Design the piece that joins a robot's moving carriage to the beam lying across it. Use the carriage's centre as origin, x along the beam and y along the carriage.

The carriage's top is 120 mm wide in x and reaches y = ±102. It has M6 threads at x = ±54.5, y = -10 and 93, and two 5 mm dowels at x = ±54.5, y = 10, standing 5 mm out.

The beam's underside covers y = 39 to 81 and x = -61 to 398. It has M6 threads at x = -35, 35, 110, 200, 290 and 375, and 5 mm dowels at x = 0 and 335, also 5 mm proud, all at y = 64.5.

The beam must stand square to the carriage's travel: the tool works at x = 487, where we allow 0.1 mm from play at the dowels. The overhang puts about 70 N m on it. Dry indoor use, 200 a year.

Squareness rules this part. With 0.01 mm of play, the carriage's dowels, 109 mm apart, already cost 0.01 × 541 / 109 = 0.05 mm at x = 487. Beam dowels as close together would use up the rest. So an arm runs out under the beam to x = 398 and uses the dowels 335 mm apart: 0.01 × 487 / 335 = 0.015 mm.

Each dowel pair gets one reamed hole and one slot that points at it, 1 mm longer and 0.02 mm wider than the dowel's nominal size, so small errors in spacing don't jam. The dowel itself is about 0.01 mm over.

I mill it from 12 mm tooling plate in 6061, which is sold flat at its thickness, so neither face needs cutting. Twelve millimetres hides the M6 heads in 6.5 mm counterbores: the beam's screws from below, the carriage's from above. The 70 N m over 109 mm pulls about 0.3 kN on each of the two carriage screws at x = -54.5. Fillets of 16 mm ease the corners where the arm leaves the plate.

CAD program (build123d, mm):

```python
"""Adapter. Here the carriage's centre lies at x = 0, y = 464, and its top at z = 84."""

from typing import NamedTuple
from build123d import *

UP = (0, 0, 1)
DOWN = (0, 0, -1)
RIGHT = (1, 0, 0)
REAR = (0, 1, 0)
SIDES = (-1, 1)
DOWEL_SLOT = (1, 0.02)  # a dowel's slot is so much longer and wider than its nominal size
PITCH = {2: 0.4, 3: 0.5, 4: 0.7, 5: 0.8, 6: 1.0}  # ISO metric coarse
CLEAR = {2: 2.4, 3: 3.4, 4: 4.5, 5: 5.5, 6: 6.6}
COUNTERBORE = {2: 4.2, 3: 6, 4: 7.5, 5: 9, 6: 10.5}
SUNK_HEAD = 2.24


class Guide(NamedTuple):
    """A profile rail and its block."""
    name: str
    width: float
    height: float
    pitch: float
    screw: int
    screw_length: float
    sink: float
    block: tuple  # width, length, top above the rail's seat
    gap: float  # under the block
    holes: tuple  # across, along
    thread: float
    grams: tuple  # rail a metre, block


class Plug(NamedTuple):
    name: str
    size: tuple  # width, length, height
    bevel: float
    screws: tuple  # along its length
    spigot: tuple  # width, length, place; no kind fits the socket of another
    shift: float  # from the middle of the motor's side


class Servo(NamedTuple):
    """An AC servo motor: the shaft points along +z from the flange's face."""
    name: str
    frame: float
    flange: float
    pilot: tuple  # diameter, height
    circle: float
    screw: int
    notch: float
    shaft: tuple  # diameter, length
    key: tuple  # width, where it begins
    lengths: tuple  # stator, brake, encoder cap
    plugs: tuple  # power, encoder: (plug, depth behind the flange, side, lead's way)
    grams: int


POWER_PLUG = Plug("Power plug", (26, 26, 14), 7, (-9.5, 9.5), (14, 7, 0), -4)
ENCODER_PLUG = Plug("Encoder plug", (20, 26, 10), 6, (-9.5, 9.5), (9, 9, 0), -4)


def servo_60(watts, stator, grams):
    return Servo(f"AC servo motor {watts} W 200 V 3000 rpm, 60 frame, absolute encoder", 60, 7, (50, 3), 70, 5, 10, (14, 30), (5, 13), (stator, 0, 4),
                 ((POWER_PLUG, stator - 41, 1, REAR), (ENCODER_PLUG, stator - 10, 1, REAR)), grams)


class Module(NamedTuple):
    name: str
    half: float  # half the width of body and carriage
    wall_top: float
    lip: float
    side_lines: tuple
    end: float  # of the body
    cover_half: float
    skirt: float  # the cover's lower edge, its shoulder and its crown
    eave: float
    crown: float
    crease: float
    cover_screw: float
    cap_screw: tuple
    guide: Guide
    rail_x: float
    seat: float
    void: tuple  # outer side and top of the hollow under each rail
    bolts: tuple  # along the floor
    carriage: float  # its length, and its middle as drawn
    at: float
    travel: tuple  # the working stroke
    buffer: tuple  # diameter and height of its axis
    pad: float
    wing: float  # underside of the slide's wings, and floor of the slot under the cover's edge
    slot: float
    deck: tuple  # half width, top
    pocket: tuple  # round the ball nut
    split: float  # between slide and table
    table: float
    row: float  # of the table's holes
    table_screws: tuple  # thread, length, places
    mount: tuple  # thread, places
    dowel: tuple  # diameter, length, place, how far it stands out of the table
    bracket_screw: tuple  # length, how deep its head lies
    motor: Servo
    offset: float  # from screw to motor
    sensor_rail: tuple  # from, to, its screws
    flag: float


X = Module("X", half=60, wall_top=48, lip=9, side_lines=(), end=643, cover_half=49.5, skirt=60, eave=68, crown=78, crease=34, cover_screw=20, cap_screw=(55.5, 20),
           guide=Guide("EGR15U", 15, 12.5, 60, 4, 16, 5.3, (34, 56.8, 24), 4.5, (26, 26), 5, (1250, 150)), rail_x=33, seat=18, void=(46, 11), bolts=tuple(range(60, 600, 100)),
           carriage=204, at=464, travel=(-340, 60), buffer=(20, 54), pad=49.5, wing=49.5, slot=59, deck=(40.5, 66), pocket=(88, 84), split=66, table=84, row=54.5, table_screws=(4, 20, (-93, -45, 30, 70)),
           mount=(6, (-10, 93)), dowel=(5, 30, 10, 5), bracket_screw=(16, 4.5), motor=servo_60(400, 101, 1250), offset=110, sensor_rail=(8, 570, (39, 270, 495)), flag=10)
BEAM_X, BEAM_Y, BEAM_SECTION, BEAM_LEDGE = (-61, 398), 512, (33, 135), (9, 13)
ADAPTER, ADAPTER_Y, ADAPTER_FILLET = 12, (444, 566), 16
BEAM_Z = X.table + ADAPTER
BEAM_BACK = BEAM_Y + BEAM_SECTION[0]
BEAM_SCREWS = (-35, 35, 110, 200, 290, 375)
BEAM_DOWEL = (5, 12)
BEAM_DOWELS = (0, 335)


class Holes(NamedTuple):
    """A pattern of like holes that begin at spots. kind: drilled, reamed, slotted, tapped, counterbored or countersunk; the last three are sized by their thread."""
    kind: str
    size: float
    into: tuple
    depth: float
    spots: list
    through: bool = True
    sink: float = 0
    point: float = 0.36  # the drill's cone under a blind hole, in radii
    along: tuple = RIGHT  # a slot's long way

    @property
    def drill(self):
        return {"drilled": self.size, "reamed": self.size, "slotted": self.size}.get(self.kind) or (self.size - PITCH[self.size] if self.kind == "tapped" else CLEAR[self.size])

    @property
    def drill_depth(self):
        return self.depth + (0 if self.through else 2 * PITCH[self.size] if self.kind == "tapped" else 1 if self.kind == "reamed" else 0)

    def seats(self, lift=0):
        """Where the screws' heads bear."""
        way = Vector(self.into)
        return [Plane(Vector(spot) + way * (self.sink - lift), z_dir=-way).location for spot in self.spots]


def turned(*outline):
    """A solid of revolution about z, from (radius, z) corners."""
    with BuildPart() as part:
        with BuildSketch(Plane.XZ):
            Polygon(*outline, align=None)
        revolve(axis=Axis.Z)
    return part.part


def dowel_seats(name, size, into, depth, spots, through=True):
    """What takes two dowels that are pressed into another piece: a reamed hole, and a slot that points at it, so that their distance may scatter"""
    first, second = spots
    return {name: Holes("reamed", size, into, depth, [first], through),
            f"{name}'s slot": Holes("slotted", size, into, depth, [second], through, along=tuple((Vector(second) - Vector(first)).normalized()))}


def dowel_slots(h):
    """The mouths of a slotted pattern."""
    with BuildSketch(*[Plane(spot, x_dir=h.along, z_dir=h.into) for spot in h.spots]) as face:
        SlotOverall(h.size + DOWEL_SLOT[0], h.size + DOWEL_SLOT[1])
    return face.sketch


def bore(*patterns):
    """Cuts hole patterns into the part that is being built."""
    for h in patterns:
        if h.kind == "slotted":
            extrude(dowel_slots(h), h.depth, dir=h.into, mode=Mode.SUBTRACT)
            continue
        r, wide = h.drill / 2, h.size / 2
        if h.kind == "counterbored":
            mouth = [(COUNTERBORE[h.size] / 2, 0), (COUNTERBORE[h.size] / 2, -h.sink), (r, -h.sink)]
        elif h.kind == "countersunk":
            mouth = [(SUNK_HEAD * wide, 0), (r, r - SUNK_HEAD * wide)]
        elif h.kind == "tapped":
            mouth = [(wide, 0), (wide, -h.depth), (r, -h.depth)]
        else:
            mouth = [(r, 0)]
        wall = [] if h.kind == "tapped" and h.through else [(r, -h.drill_depth)]
        tool = turned((0, 0), *mouth, *wall, (0, -h.drill_depth - (0 if h.through else h.point * r)))
        with Locations(*h._replace(sink=0).seats()):
            add(tool, mode=Mode.SUBTRACT)


def outline(*corners):
    """A face from (x, y) or (x, y, radius) corners."""
    with BuildSketch() as face:
        area = sum(a[0] * b[1] - a[1] * b[0] for a, b in zip(corners, corners[1:] + corners[:1]))
        Polygon(*[c[:2] for c in (corners if area > 0 else corners[::-1])], align=None)
        for x, y, radius in (c for c in corners if len(c) == 3):
            fillet(face.vertices().sort_by_distance((x, y, 0))[0], radius)
    return face.sketch


BEAM_MIDDLE = (BEAM_Y + BEAM_BACK) / 2
ADAPTER_HOLES = {
    "table": Holes("counterbored", 6, DOWN, ADAPTER, [(s * X.row, X.at + y, BEAM_Z) for s in SIDES for y in X.mount[1]], sink=6.5),
    "beam": Holes("counterbored", 6, UP, ADAPTER, [(x, BEAM_MIDDLE, X.table) for x in BEAM_SCREWS], sink=6.5),
    **dowel_seats("table dowel", X.dowel[0], UP, 7, [(s * X.row, X.at + X.dowel[2], X.table) for s in SIDES], False),
    **dowel_seats("beam dowel", BEAM_DOWEL[0], DOWN, 6, [(x, BEAM_MIDDLE, BEAM_Z) for x in BEAM_DOWELS], False)}


def way(frame, direction):
    return [round(v, 5) for v in (frame * Pos(direction)).position - frame.position]


(front, rear), (left, tip), edge = ADAPTER_Y, BEAM_X, BEAM_Y - BEAM_LEDGE[0]
plan = outline((left, front, 2), (-left, front, 2), (-left, edge, ADAPTER_FILLET), (tip, edge, 1), (tip, BEAM_BACK, 1), (-left, BEAM_BACK, ADAPTER_FILLET), (-left, rear, 2), (left, rear, 2))
with BuildPart() as part:
    extrude(Plane.XY.offset(X.table) * plan, ADAPTER)
    bore(*ADAPTER_HOLES.values())

result = part.part
```
